- The arms of a spraying drone fold down for transport. This pin is the pivot of one arm.
- Fixed half: two cheeks, 51 mm over their outer faces, each with an 8 mm bore.
- Moving half: a lug between the cheeks, also bored 8 mm, with a friction washer on each side. There is 0.1 mm of play a side, which must be closed so that the washers grip.
- An M5 × 10 button-head screw bears on the outside of each cheek, on the pin's axis.
- The cheeks meet the lug's washers 20.6 mm either side of the middle.
- Load: up to 1 kN across the pin at full thrust, if the arm's lock carries nothing.
- Motion: 102°, by hand, several times a day.
- Wet, dusty, with crop chemicals.
- 1,800 a year.

Besides being a pivot, the pin has to pull the two cheeks together. I make it 50 mm long, 1 mm less than the width over the cheeks. The screw heads therefore land on the cheeks and not on the pin, and can close the 0.2 mm of play with room left for wear.

Each end is tapped M5, 12 mm deep, as the screws reach in 9.5 mm. The threads run under the shear planes, so only a ring of 30 mm² works there. With two planes, 1 kN gives 17 MPa.

The pin is 303 stainless steel, which resists the wet and cuts freely. It is faced and tapped on the lathe, then ground to 7.96 mm so that it turns in an 8 mm bore without rattling. Chamfers of 0.8 mm lead it through the washers.

The part in OpenSCAD (millimetres):

```openscad
// Hinge pin. A little shorter than the width over the cheeks (HOOD_W), so that its screws draw the cheeks onto the washers.

$fn = 96;

PITCH = [[3, 0.5], [4, 0.7], [5, 0.8], [6, 1.0], [8, 1.25]];
PIN_D = 8;
HOOD_W = 51;

PIN_L = HOOD_W - 1;
PIN_PLAY = 0.04;
PIN_CHAMFER = 0.8;
PIN_THREAD = 12;

eps = 0.01;

// A round bar centred on the origin, chamfered at both ends.
module bar(d, length, chamfer) {
    r = d / 2;
    h = length / 2;
    rotate_extrude()
        polygon([
            [0, -h], [r - chamfer, -h], [r, -h + chamfer],
            [r, h - chamfer], [r - chamfer, h], [0, h]
        ]);
}

// Blind thread that goes down from z = 0, with the tap drill's run-out and point.
module tapped(d, depth) {
    pitch = lookup(d, PITCH);
    core = (d - pitch) / 2;
    end = depth + 3 * pitch;
    rotate_extrude()
        polygon([
            [0, eps], [d / 2, eps], [d / 2, -depth], [core, -depth],
            [core, -end], [0, -end - core / tan(70)]
        ]);
}

difference() {
    bar(PIN_D - PIN_PLAY, PIN_L, PIN_CHAMFER);
    for (side = [0, 1])
        mirror([0, 0, side])
            translate([0, 0, PIN_L / 2])
                tapped(5, PIN_THREAD);
}
```
